- The face that the sheet's edge is pushed against behind a shear's blade. It sets the width of the cut piece.
- Zero is the upper front edge of the rail that carries it: z up.
- Rail: a steel angle 2020 mm long, its upright leg 40 mm high and 6 mm thick, front face flat.
- The sheet's underside comes in at z -4. Sheets are up to 2000 mm wide and 0.8 to 3 mm thick, and sag behind the blade on strips up to 770 mm.
- The rail goes down with the blade. The blade meets the sheet after about 12 mm; by then a level strip should be free of the stop, so that it can fall.
- Load: a steel sheet of up to 47 kg, pushed up by hand, many times a day. Sharp cut edges, grinding dust.
- The face must be straight, and nothing on it may catch a sheet.
- Yearly need: 60.

Sheared edges knock against this strip all day, so it is C45, harder than the mild steel of ordinary flat bar. Bright bar, 50 x 10 mm, comes flat and with a clean face. It is only sawn to the rail's 2020 mm, drilled and countersunk.

The top stands 8 mm above the rail, which is 12 mm above the sheet's underside. When the blade has come down those 12 mm, a level strip is free.

The lower edge lies 38 mm under the sheet's level. A 3 mm sheet that reaches 770 mm past the blade sags by 12 x 7,850 x 9.81 x 0.77⁴ / (8 x 210 x 10⁹ x 0.003²) = 0.021 m, so, held flat at the blade, it still meets the face; sheet under about 2.3 mm hangs below it. At 0.8 mm the sag is some 0.3 m, too much for any taller strip: such sheet meets the face only up to about 450 mm. The limit grows with the root of the thickness, to about 500 mm at 1 mm, 610 mm at 1.5 mm and 710 mm at 2 mm.

While a sheet is pushed up, though, the hold-down is open. A loose sheet lifts off the table in front of the blade, and its slope there adds √2/12 to the 1/8 in the sum above: it sags 1.94 times as far. That divides each limit by the fourth root of 1.94, which is 1.18. A loose sheet thus meets the face up to about 380 mm at 0.8 mm, 430 mm at 1 mm, 530 mm at 1.5 mm, 610 mm at 2 mm and 750 mm at 3 mm.

Wider strips are measured in front of the blade instead, where the table, the pull-out support and the squaring arm carry the sheet. This face is run back out of the way, the sheet's side lies along the arm, and its front edge meets the arm's own stop, set to the strip's width. A single stop needs a square corner, so a rough sheet is trimmed first. A sheet that slips under this face would be cut too wide, and the rail would come down on it. The designer of the name plate on the front of the blade beam is therefore asked to letter the five limits for a loose sheet on it.

Seven M6 countersunk screws, 320 mm apart, draw the strip flat against the rail. Their heads lie flush, so a sagging edge does not catch.

The model, in OpenSCAD:

```openscad
// Stop face.

$fn = 96;

RAIL_L = 2020;
FACE_T = 10;
FACE_H = 50;
FACE_UP = 8;
FACE_SCREW_X = [-960:320:960];
FACE_SCREW_Z = -22;

THREAD = 6;
CLEAR = 6.6;  // ISO 273 clearance hole

eps = 0.01;


// Clearance hole along +z for an ISO 10642 screw, whose head lies flush
module countersink(thread, clear, depth) {
    edge = 0.62 * thread;
    translate([0, 0, -eps])
        cylinder(d = clear, h = depth + 2 * eps);
    translate([0, 0, -eps])
        cylinder(r1 = thread / 2 + edge + eps, r2 = thread / 2, h = edge + eps);
}


difference() {
    translate([-RAIL_L / 2, -FACE_T, FACE_UP - FACE_H])
        cube([RAIL_L, FACE_T, FACE_H]);

    for (x = FACE_SCREW_X)
        translate([x, -FACE_T, FACE_SCREW_Z])
            rotate([-90, 0, 0])
                countersink(THREAD, CLEAR, FACE_T);
}
```
